On the left of the robot's wrist, plugs and a moving coil of wires lie open and need a lid. Castings and tools will hit it, and grinding sparks land on it.

Datum: the housing's flat face, with x forward from the tilt axis. The face has a round front of 63 mm radius about the axis, and runs back to x = -219 at the same half width, with rear corners of 37 mm radius. M4 threads lie at x = 32 (±39), -118 (±50) and -198 (±38). A gasket with steel stops keeps 1 mm between face and lid. Wires and plugs stand up to 19 mm above the face behind x = -140 and up to 15 mm ahead of it, and the coil must not be pinched.

The lid also carries a small plate for the air hoses, held by two M5 screws on the centre line at x = -118 and -66. The hoses tug at it as the wrist moves. We build 1,500 robots a year with one each.

Knocks and sparks speak against plastic, so this is a sand casting in A356. The load is small and needs no heat treatment. The casting is faced under the rim, then drilled and tapped.

It is a shallow dome that carries on the housing's outline and rises 28 mm. The crown is 4 mm thick, so the inside stands 25 mm above the housing's face, gasket included. That leaves 6 mm over the highest wires. The sides slope in all round, which lets the pattern draw and lets castings glance off.

Each M4 screw sits in a 15 mm boss that runs out into the side wall, with its head sunk in the dome. Under the crown two more bosses give the M5 threads 10 mm of length, since the crown's 4 mm of cast aluminium is too little to tighten an M5 firmly. These two bosses end 19 mm above the housing's face, which leaves 4 mm over the plugs and wires there.

CAD program (build123d, mm):

```python
"""Cable cover. The near cover of the wrist, over the plugs of motor 5 and the wires of motor 6.

x runs forward from the tilt axis; z = 0 is the faced rim, 1 mm above the housing's face, and z points away from the housing.
"""

import math
from collections import namedtuple
from build123d import *

Bolts = namedtuple("Bolts", "m length grip at standard fine", defaults=["ISO4762", 0])  # grip: what lies between head and thread; fine: the pitch, if not coarse
Land = namedtuple("Land", "on w h r")  # a machined face: width, height and corner radius
WAYS = {"+X": (1, 0, 0), "-X": (-1, 0, 0), "+Y": (0, 1, 0), "-Y": (0, -1, 0), "+Z": (0, 0, 1), "-Z": (0, 0, -1)}


def facing(way, x=0, y=0, z=0):
    """The plane through a point that looks that way."""
    return Plane((x, y, z), WAYS["+Y" if "X" in way else "+X"], WAYS[way])


def both_sides(*places):
    return tuple((x, side * y) for side in (1, -1) for x, y in places[::side])


PITCH = {3: 0.5, 4: 0.7, 5: 0.8, 6: 1, 8: 1.25, 10: 1.5, 12: 1.75, 16: 2}
CLEARANCE = {3: 3.4, 4: 4.5, 5: 5.5, 6: 6.6, 8: 9, 10: 11, 12: 13.5, 16: 17.5}  # ISO 273, medium
COUNTERBORE = {3: 6, 4: 8, 5: 10, 6: 11, 8: 15, 12: 22, 16: 28}
CUT_AWAY = 16
MIDDLE = ((0, 0),)
FOAM_GAP = 1
WRIST_R = 76
WRIST_REAR = -232
WRIST_CORNER = 50
NEAR_FACE = facing("+Y", y=70)
NEAR_DOME = [(-2, 12), (10, 19), (20, 28), (28, 41)]
DOME_WALL = 4
DOME_BOSS = 15
NEAR_BOLTS = Bolts(4, 16, 9, both_sides((32, 39), (-118, 50), (-198, 38)))
DOME_LAND = Land(facing("-Z", (WRIST_REAR + WRIST_R) / 2), 316, 160, 40)
GUIDE_FACE = facing("+Y", -92, NEAR_FACE.origin.Y + FOAM_GAP + NEAR_DOME[-1][0])
GUIDE_SHEET = 4
GUIDE_BOLTS = Bolts(5, 12, GUIDE_SHEET, ((-26, 0), (26, 0)), "ISO7380")
CROWN_BOLTS = GUIDE_BOLTS._replace(at=[(GUIDE_FACE.origin.X + x, y) for x, y in GUIDE_BOLTS.at])


def turned(profile, on=Plane.XY, mode=Mode.ADD):
    """Revolves corners (radius, height) about the normal of a plane."""
    with BuildSketch(Plane(on.origin, on.x_dir, -on.y_dir)) as half:
        Polygon(*profile, align=None)
    revolve(half.sketch, Axis(on.origin, on.z_dir), mode=mode)


def ring(bore, d, low, high, on=Plane.XY, mode=Mode.ADD):
    turned([(bore / 2, low), (d / 2, low), (d / 2, high), (bore / 2, high)], on, mode)


def block(size, low, high, on=Plane.XY, at=MIDDLE, mode=Mode.ADD):
    """Extrudes a rectangle (width, height, corner radius) between two heights over a plane."""
    with BuildSketch(on.offset(low)) as outline:
        with Locations(*at):
            RectangleRounded(*size) if size[2] else Rectangle(*size[:2])
    extrude(outline.sketch, high - low, dir=on.z_dir, mode=mode)


def face_off(land):
    if land.r == land.w / 2:
        ring(0, land.w, 0, CUT_AWAY, land.on, Mode.SUBTRACT)
    else:
        block(land[1:], 0, CUT_AWAY, land.on, mode=Mode.SUBTRACT)


def sink(profile, on, places):
    """Cuts the same turned hollow at each place."""
    with BuildPart() as hollow:
        turned(profile)
    add([hollow.part.moved(on.location * Pos(x, y)) for x, y in places], mode=Mode.SUBTRACT)


def holes(on, places, d, depth, above=0):
    sink([(0, above), (d / 2, above), (d / 2, -depth), (0, -depth)], on, places)


def clear(on, bolts, sunk=0):
    """Clearance holes under the plane of the heads, counterbored where metal stands above it."""
    r, big = CLEARANCE[bolts.m] / 2, COUNTERBORE.get(bolts.m, 0) / 2
    sink(([(0, sunk), (big, sunk), (big, 0)] if sunk else [(0, 0)]) + [(r, 0), (r, -bolts.grip), (0, -bolts.grip)], on, bolts.at)


def pitch_of(bolts):
    return bolts.fine or PITCH[bolts.m]


def thread_depths(bolts):
    """How deep a blind hole is tapped and drilled."""
    thread = math.ceil(bolts.length - bolts.grip + 1.5 * pitch_of(bolts))
    return thread, thread + math.ceil(2 * pitch_of(bolts))


def tap(on, bolts, through=0):
    if through:
        return holes(on, bolts.at, bolts.m, through)
    (thread, drilled), r, core = thread_depths(bolts), bolts.m / 2, round(bolts.m - pitch_of(bolts), 1) / 2
    sink([(0, 0), (r, 0), (r, -thread), (core, -thread), (core, -drilled), (0, -drilled - core * math.tan(math.radians(20)))], on, bolts.at)


def wrist_outline(inset, on=Plane.XY):
    r, corner, rear = WRIST_R - inset, WRIST_CORNER - inset, WRIST_REAR + inset
    with BuildSketch(on) as outline:
        with BuildLine():
            ThreePointArc((0, -r), (r, 0), (0, r))
            FilletPolyline((0, r), (rear, r), (rear, -r), (0, -r), radius=corner)
        make_face()
    return outline.sketch


def wrist_loft(levels, on, wall=0):
    """The wrist's side outline, lofted through levels (height, inset) over a plane."""
    return Solid.make_loft([wrist_outline(inset + wall, on.offset(height)).face().outer_wire() for height, inset in levels])


def dome_bosses(bolts, on=Plane.XY):
    """The outlines of a wrist cover's screw bosses, which run out into its wall."""
    with BuildSketch(on) as bosses:
        for x, y in bolts.at:
            outward = math.degrees(math.atan2(y, x - min(max(x, WRIST_REAR + WRIST_R), 0)))
            with Locations(Pos(x, y) * Rot(0, 0, outward) * Pos(15, 0)):
                SlotCenterToCenter(30, DOME_BOSS)
    return bosses.sketch


def dome_room(levels, bolts, crown_bosses=()):
    """The hollow of a wrist cover, less its screw bosses."""
    top = levels[-1][0]
    inner = [(height - DOME_WALL * (height / top) ** 2 - (height < 0), inset) for height, inset in levels]
    with BuildPart() as room:
        add(wrist_loft(inner, Plane.XY, DOME_WALL + 0.5))
        extrude(dome_bosses(bolts, Plane.XY.offset(-5)), top + 5, taper=-2, mode=Mode.SUBTRACT)
        if crown_bosses:
            sink([(0, -10), (6, -10), (8, 0), (0, 0)], Plane.XY.offset(top), crown_bosses)
    return room.part


with BuildPart() as cover:
    add(wrist_loft(NEAR_DOME, Plane.XY))
    add(dome_room(NEAR_DOME, NEAR_BOLTS, CROWN_BOLTS.at), mode=Mode.SUBTRACT)
    face_off(DOME_LAND)
    clear(Plane.XY.offset(NEAR_BOLTS.grip - FOAM_GAP), NEAR_BOLTS, sunk=25)
    tap(Plane.XY.offset(NEAR_DOME[-1][0]), CROWN_BOLTS, through=11)

result = cover.part
```
